- One of two posts that carry the front ends of four trays and the whole head of a serving robot.
- Heights are from its foot, which stands on the deck.
- Tray side: M5 threads for tray ledges at 78, 274, 490 and 706; M4 for sensor rails at 148, 344, 560 and 776; M4 for a plastic liner at 111 and 739. All lie on the post's centre line.
- Across it: M6 for the foot bracket at 19 and 49, and for the head frame at 753 and 797. 5 mm dowels locate the head frame at 763 and 787.
- The foot bracket and head frame expect a post 20 wide across the robot.
- Load: 22 N m fore and aft, from a slap on the roof.
- 10,000 a year, the same piece left and right.

This is a long straight bar with many threads, so I want a profile whose walls are thick exactly where the threads fall. A 40 x 20 mm extrusion in 6063-T6 has 8 mm end walls, which give M5 ten turns, and an 11 mm web in the middle for the M6 screws and dowels. Two voids of 6.5 x 14 mm save weight between them.

The 40 mm side lies fore and aft, along the bending. The section has about 92,000 mm⁴, so 22 N m gives some 5 MPa, and the top moves about 1 mm even if the trays don't help. Stiffness sets the size here, not strength.

It is cut to 807 mm, 10 mm above the top screw. Drilling, tapping and reaming are done in one jig, so the head frame's dowels keep their place relative to the ledges. The cross holes go right through, which lets one piece serve both sides.

CAD program (CadQuery, mm):

```python
"""Front upright."""

import cadquery as cq

HEAD_BOLT_Z = (996, 1040)
HEAD_DOWEL_Z = (1006, 1030)
DECK_Z, DECK_T = 237, 6
DECK_TOP = DECK_Z + DECK_T
DOWEL = (5, 8)
UPRIGHT = (40, 20)
UPRIGHT_TOP, UPRIGHT_WALL, UPRIGHT_VOID = 1050, 8, (6.5, 14)
SHOE_BOLT_Z = (262, 292)
TRAY_T = 16
TRAY_Z = [342, 538, 754, 970]  # undersides: 180, 200, 200 and 230 clear above the trays
LEDGE_DROP = 21
SENSOR_Z = [z + TRAY_T + 50 for z in TRAY_Z]
RAIL_DROP = 17
LINER_MOUNT_Z = (TRAY_Z[0] + 12, TRAY_Z[-1] + 12)


def face_holes(heights, d):
    """Tapped holes through the wall on the +x face."""
    return (
        cq.Workplane("YZ", origin=(UPRIGHT[0] / 2, 0, 0))
        .pushPoints([(0, z - DECK_TOP) for z in heights])
        .circle(d / 2)
        .extrude(-UPRIGHT_WALL)
    )


def cross_holes(heights, d):
    """Holes along y, right through the middle web."""
    return (
        cq.Workplane("XZ")
        .pushPoints([(0, z - DECK_TOP) for z in heights])
        .circle(d / 2)
        .extrude(UPRIGHT[1] / 2, both=True)
    )


def make_front_upright():
    height = UPRIGHT_TOP - DECK_TOP
    voids = (
        cq.Workplane("XY")
        .rarray(UPRIGHT[0] - 2 * UPRIGHT_WALL - UPRIGHT_VOID[0], 1, 2, 1)
        .rect(*UPRIGHT_VOID)
        .extrude(height)
        .edges("|Z")
        .fillet(1.5)
    )
    return (
        cq.Workplane("XY")
        .rect(*UPRIGHT)
        .extrude(height)
        .edges("|Z")
        .fillet(1.5)
        .cut(voids)
        .cut(face_holes([z - LEDGE_DROP for z in TRAY_Z], 5))
        .cut(face_holes([*LINER_MOUNT_Z, *(z - RAIL_DROP for z in SENSOR_Z)], 4))
        .cut(cross_holes(SHOE_BOLT_Z + HEAD_BOLT_Z, 6))
        .cut(cross_holes(HEAD_DOWEL_Z, DOWEL[0]))
    )


result = make_front_upright()
```
